- Window in front of a monochrome camera that sees by 850 nm laser light. From outside, the camera should not be visible.
- Seat: a rebate 42.3 wide, 33.3 high, corners of radius 8.15, 3 deep from the housing's face.
- The rebate's floor has a round opening of 28 for the view.
- The window must stay below the housing's face, so that brushes and branches don't catch its edge.
- Rain, sun, grit and frequent wiping. A scratched one is changed on site.
- Four to a robot, 400 a year plus spares.

The material has to be black to the eye and clear at 850 nm. Acrylic sheet is sold with that property, weathers well, and leaves the laser with a clean edge that needs no finishing. Glass would chip more easily.

The pane is 42 × 33 with corners of radius 8, so it drops into the rebate with 0.15 all round. At 2 thick, its face lies 1 mm below the housing's.

It rests on the floor around the 28 opening, where the narrowest land is 2.5. That is enough for a bed of silicone, which seals it. It has no holes, clips or screws: a spare is just a flat piece of sheet.

A scratched pane has to be freed on site, but the silicone lies under it, and a knife blade, about 0.4 thick, doesn't enter the gap of 0.15. So the pane has a notch 10 wide and 3 deep in the middle of one short side, where the land is 7, so that 4 remain for the seal. Its inner corners are rounded by 1, because acrylic cracks from sharp ones. The notch is filled with silicone as well; to change the pane, this is cut out with a knife, and a thin screwdriver levers the pane off its bed.

CAD program (FreeCAD, mm):

```python
"""Bar pane."""

import FreeCAD as App
import Part
from FreeCAD import Vector

BAR_WINDOW = (42, 33)
PANE_T = 2
PANE_NOTCH = (3, 10, 1)  # depth, width and corner radius; a screwdriver levers the pane out here


def rounded_plate(length, width, radius, x=0):
    """A plate of the pane's thickness with rounded corners, centred on (x, 0)."""
    plate = Part.makeBox(length, width, PANE_T, Vector(x - length / 2, -width / 2, 0))
    corners = [e for e in plate.Edges if e.BoundBox.ZLength > PANE_T / 2]
    return plate.makeFillet(radius, corners)


size = BAR_WINDOW
depth, width, radius = PANE_NOTCH

notch = rounded_plate(2 * depth, width, radius, x=size[0] / 2)  # half of it lies outside the pane

glass = rounded_plate(size[0], size[1], max(4, size[1] // 4))
glass = glass.cut(notch)

result = glass
Part.show(result)
```
